The column of a small robot stands on a plastic deck only 2.5 mm thick, which needs reinforcing from below against 3.9 N m of bending when someone lifts the robot by one arm. With the column's axis on the deck's underside as datum, a 33.25 mm threaded tail comes down through a 34 mm hole, and a nut with a 54 mm face clamps everything to the deck. Two tapered pegs, 5 mm across at the root and 3 mm long, point down at x = ±70 mm; the flat underside is free from y = −34 to 30 mm and to x = ±128 mm. It is a dry indoor product, built ten times a year.

The deck needs stiffness over a wider area than the nut's face, and only a flat piece fits between the two. I cut it by laser from 2 mm 5052-H32 aluminium.

It is 160 × 56 mm, so it reaches well past the 54 mm nut to both sides, where lifting by an arm bends the deck. The centre hole is 34 mm, like the deck's.

Two 32 × 34 mm windows take out weight, starting 4 mm outside the nut's face. They leave two strips 11 mm wide on each side. If the plate took half the moment per side with no help from the deck, the strips would see 1,950 / (2 × 11 × 2²/6) = 133 MPa. The alloy yields at about 190.

The peg holes are 5.6 mm, an easy fit on a printed peg. They hold the plate square while the nut is tightened.

The model, in build123d:

```python
"""Doubler. Its lower face is at z = 0, and the deck's underside at z = 2."""

from build123d import *

SIDES = (-1, 1)
play = 0.3
corner_r = 5
plate_t = 2
deck_hole = 34
doubler_size, doubler_pegs, doubler_peg_d = (160, 56), [(s * 70, 0) for s in SIDES], 5
doubler_window, doubler_window_x = (32, 34), 47

with BuildPart() as doubler:
    with BuildSketch():
        RectangleRounded(*doubler_size, corner_r)
        Circle(deck_hole / 2, mode=Mode.SUBTRACT)
        with Locations([(s * doubler_window_x, 0) for s in SIDES]):
            RectangleRounded(*doubler_window, corner_r, mode=Mode.SUBTRACT)
        with Locations(doubler_pegs):
            Circle(doubler_peg_d / 2 + play, mode=Mode.SUBTRACT)
    extrude(amount=plate_t)

result = doubler.part
```
